Please design the coloured cover for the right flank of a robotic lawn mower. It sees sun, rain and hedges, and carries no working load. We need 30,000 a year.

Datum: the shell's flat flank; u forward, v up, w outward, in mm.

- The flank has 4.2 holes, reached from inside, at (-249.6, 162.1), (-220.4, 103.0), (-72.1, 72.0), (9.1, 182.6) and (-75.8, 230.6).
- A trim frame surrounds the panel. Its outline has corners (-292, 213), (-214, 55), (-120, 52), (-12, 62), (44, 243) and (-110, 247), with radii 26, 35, 500, 45, 28 and 700.
- At w = 27 the frame's hollow starts 8 inside that outline, and its visible lip lies 22 inside.
- The frame's five bosses end at w = 27, with 2.3 pilot holes at (-237.7, 135.7), (-154.2, 67.6), (0.8, 152.3), (-28.8, 230.4) and (-189.7, 217.4).

Nothing may stand out beyond w = 39.

The panel must keep its colour outdoors and show no fixings. Injection-moulded ASA does that without paint.

It is a 2.5 mm skin with its face at w = 27, where the frame's bosses land. Its edge stops 8.5 mm inside the outline. That is just inside the frame's hollow, so the frame hides it and there is room for tolerance.

Five 7 mm bosses reach back from the skin to the flank and take 3.5 mm thread-forming screws from inside the shell. Each is cored 24.5 mm deep, right up to the skin's rear face, so no solid lump of plastic stands behind it. The boss's wall is still 2.6 mm thick at its root, slightly more than the skin, and can draw a shallow sink mark. The frame hides it: the bosses reach at most 19.3 mm inside the outline, and the frame covers the face as far as 22 mm. Five 3.3 mm holes let 2.9 mm screws pass from behind into the frame.

A flat sheet nearly 300 mm long would drum and show every warp. The face therefore steps: a plateau rises 9 mm to w = 36, within the limit, and a scoop above it sinks 13 mm. Their sloping walls stiffen the skin and also draw straight out of the mould.

The part in build123d (millimetres):

```python
"""Right side panel."""

import math
from build123d import *

THIN = 2.5
CORE_DRAFT = math.tan(math.radians(0.6))
SCREW = {2.9: (2.3, 3.3, 6.0), 3.5: (2.8, 3.9, 7.0), 4.2: (3.3, 4.6, 8.4)}
SIDE = [(-292, 213, 26), (-214, 55, 35), (-120, 52, 500), (-12, 62, 45), (44, 243, 28), (-110, 247, 700)]
PANEL_W = 27
SCOOP = [([(-257, 195, 6), (-237, 154, 4), (-8, 162, 4), (12, 218, 8), (-108, 222, 500)], PANEL_W),
         ([(-224, 171, 3), (-220, 162, 3), (-20, 169, 3), (-16, 180, 3), (-110, 178, 500)], 14)]
PLATEAU = [([(-235, 151, 4), (-199, 79, 14), (-120, 76, 400), (-31, 84, 22), (-9, 159, 4)], PANEL_W),
           ([(-212, 147, 3), (-183, 83, 10), (-120, 80, 400), (-35, 88, 18), (-15, 154, 3)], 36)]
TRIM_SEATS, TRIM_SEAT_IN = [(0, 0.5), (1, 0.6), (3, 0.5), (4, 0.4), (5, 0.5)], 14.5  # (edge, share of its length)
PANEL_SEATS, PANEL_SEAT_IN = [(0, 0.3), (0, 0.75), (2, 0.5), (3, 0.7), (4, 0.75)], 15.5


def moved_in(corners, inset):
    """The outline with its edges moved inward, by one amount or one for each edge."""
    count = len(corners)
    insets = inset if isinstance(inset, list) else [inset] * count
    points = [Vector(*c[:2]) for c in corners]
    ways = [(points[(k + 1) % count] - points[k]).normalized() for k in range(count)]
    out = []
    for k, corner in enumerate(corners):
        a, b, before, after = ways[k - 1], ways[k], insets[k - 1], insets[k]
        turn = a.cross(b).Z
        point = points[k] + (b * before - a * after) / turn
        radius = corner[2] if len(corner) > 2 else 0
        out.append((point.X, point.Y, radius and max(radius - math.copysign(1, turn) * (before + after) / 2, 0.5)))
    return out


def outline(corners, level=0, inset=0, plane=Plane.XY):
    """A closed wire of lines and corner arcs at a level above the plane."""
    corners = moved_in(corners, inset)
    points = [Vector(u, v, level) for u, v, _ in corners]
    stops = []
    for k, point in enumerate(points):
        a, b = (points[k - 1] - point).normalized(), (points[(k + 1) % len(points)] - point).normalized()
        half, radius = math.radians(a.get_angle(b)) / 2, corners[k][2]
        reach = radius / math.tan(half)
        stops.append((point + a * reach, point + (a + b).normalized() * (radius / math.sin(half) - radius), point + b * reach))
    edges = []
    for k, stop in enumerate(stops):
        if corners[k][2]:
            edges.append(Edge.make_three_point_arc(*map(plane.from_local_coords, stop)))
        edges.append(Edge.make_line(plane.from_local_coords(stop[2]), plane.from_local_coords(stops[(k + 1) % len(stops)][0])))
    return Wire(edges)


def prism(corners, w0, w1, plane=Plane.XY, inset=0):
    return Solid.extrude(Face(outline(corners, w0, inset, plane)), plane.z_dir * (w1 - w0))


def turned(profile, at=(0, 0, 0), way=(0, 0, 1)):
    """A body of revolution from points (radius, height), standing at a point."""
    return Solid.revolve(Face(Wire.make_polygon([(r, 0, h) for r, h in profile])), 360, Axis.Z).moved(Plane(at, z_dir=way).location)


def rod(diameter, start, end, at=(0, 0, 0), way=(0, 0, 1), taper=0.0):
    """A cylinder, or a cone whose radius changes by taper for each millimetre from start toward end."""
    return turned([(0, start), (diameter / 2, start), (diameter / 2 + taper * abs(end - start), end), (0, end)], at, way)


def boss(size, at, length, way=(0, 0, 1)):
    """A screw boss from its end face back to its wall."""
    return rod(SCREW[size][2], 0, length, at, way, CORE_DRAFT)


def pilot(size, at, depth, way=(0, 0, 1)):
    """The cored hole of a screw boss, with its lead-in."""
    r = SCREW[size][0] / 2
    return turned([(0, -0.5), (r + 0.4, -0.5), (r + 0.4, 0), (r, 0.6), (r - depth * CORE_DRAFT, depth), (0, depth)], at, way)


def along(corners, edge, share, inset):
    """A point on an edge of the inset outline."""
    moved = moved_in(corners, inset)
    a, b = moved[edge], moved[(edge + 1) % len(moved)]
    return a[0] + (b[0] - a[0]) * share, a[1] + (b[1] - a[1]) * share


def side_boss_places(seats, inset):
    return [along(SIDE, edge, share, inset) for edge, share in seats]


def panel_body(inset, edge):
    """All that lies behind the side panel's face: a plate with a scoop above and a plateau below."""
    with BuildPart() as body:
        add(prism(SIDE, -20, PANEL_W - inset, inset=edge))
        add(Solid.make_loft([outline(corners, w - inset, inset / 2) for corners, w in PLATEAU], ruled=True))
        add(Solid.make_loft([outline(corners, w - inset, -inset / 2) for corners, w in SCOOP], ruled=True), mode=Mode.SUBTRACT)
    return body.part


side = 1

places = side_boss_places(PANEL_SEATS, PANEL_SEAT_IN)
with BuildPart() as panel:
    add(panel_body(0, 8.5))
    add(panel_body(THIN, 0), mode=Mode.SUBTRACT)
    add([boss(3.5, (u, v, 0), PANEL_W - 1) for u, v in places])
    add([pilot(3.5, (u, v, 0), PANEL_W - THIN) for u, v in places], mode=Mode.SUBTRACT)
    with Locations(*((u, v, PANEL_W) for u, v in side_boss_places(TRIM_SEATS, TRIM_SEAT_IN))):
        Hole(SCREW[2.9][1] / 2, 5)
    if side < 0:
        mirror(about=Plane.YZ, mode=Mode.REPLACE)

result = panel.part
```
